Four M4 screws hold a lid hinge to the outside of a furnace drum, and the drum's wall is only 1 mm thick; this part gives the screws their thread from inside. The drum's bore is 182 mm, the screws sit 9° each side of the rear centre line in two rows 52 mm apart, and one upper screw may be pulled with 200 N. The hinge outside is 60 mm wide, but its bent edges leave a seat 47 mm wide and 76 mm high, with its lower screws 12 mm above its foot. Flat-backed insulation slides past inside at 82.2 mm from the drum's axis, nobody can reach the part once the furnace is packed, and 3,000 a year are required.

Loose nuts could not be held once the insulation is in, so the thread has to be fixed to the drum. A single plate of 3 mm S235 does it. It is laser cut, rolled to the bore, drilled and tapped in a jig, then tacked in and painted with the drum.

- At 3 mm thick it gives about four M4 threads, for up to 200 N on one upper screw.
- It covers 38° of the bore, a chord of 59 mm, and is 76 mm high. The thin drum wall is thus clamped between two seats, of which the plate's is the wider by about 6 mm at each side, and the hinge's pull is spread over them.
- The inner face lies at 88 mm radius. Its side edges come closest to the insulation, at 88 × cos 19° = 83.2 mm, and clear it by 1 mm.
- The tapped holes are 12 and 64 mm above the lower edge, at ±9°.

CAD program (build123d, mm):

```python
"""Nut plate."""

from build123d import *

DRUM_D = 184
DRUM_T = 1
POST_WEB = 76
POST_SCREWS = [(a, z) for a in (-9, 9) for z in (12, 64)]  # degrees from the back, height over the post's foot
NUT_PLATE_T, NUT_PLATE_ARC = 3, 38


def radial(angle, r, z):
    """A place on a round wall, its z pointing outward."""
    return Rot(0, 0, angle) * Pos(r, 0, z) * Rot(0, 90, 0)


r = DRUM_D / 2 - DRUM_T
with BuildPart() as plate:
    Cylinder(r, POST_WEB, arc_size=NUT_PLATE_ARC, align=None, rotation=(0, 0, -NUT_PLATE_ARC / 2))
    Hole(r - NUT_PLATE_T, POST_WEB)
    with Locations(*[radial(a, r, z) for a, z in POST_SCREWS]):
        Hole(4 / 2, 2 * NUT_PLATE_T)

result = plate.part
```
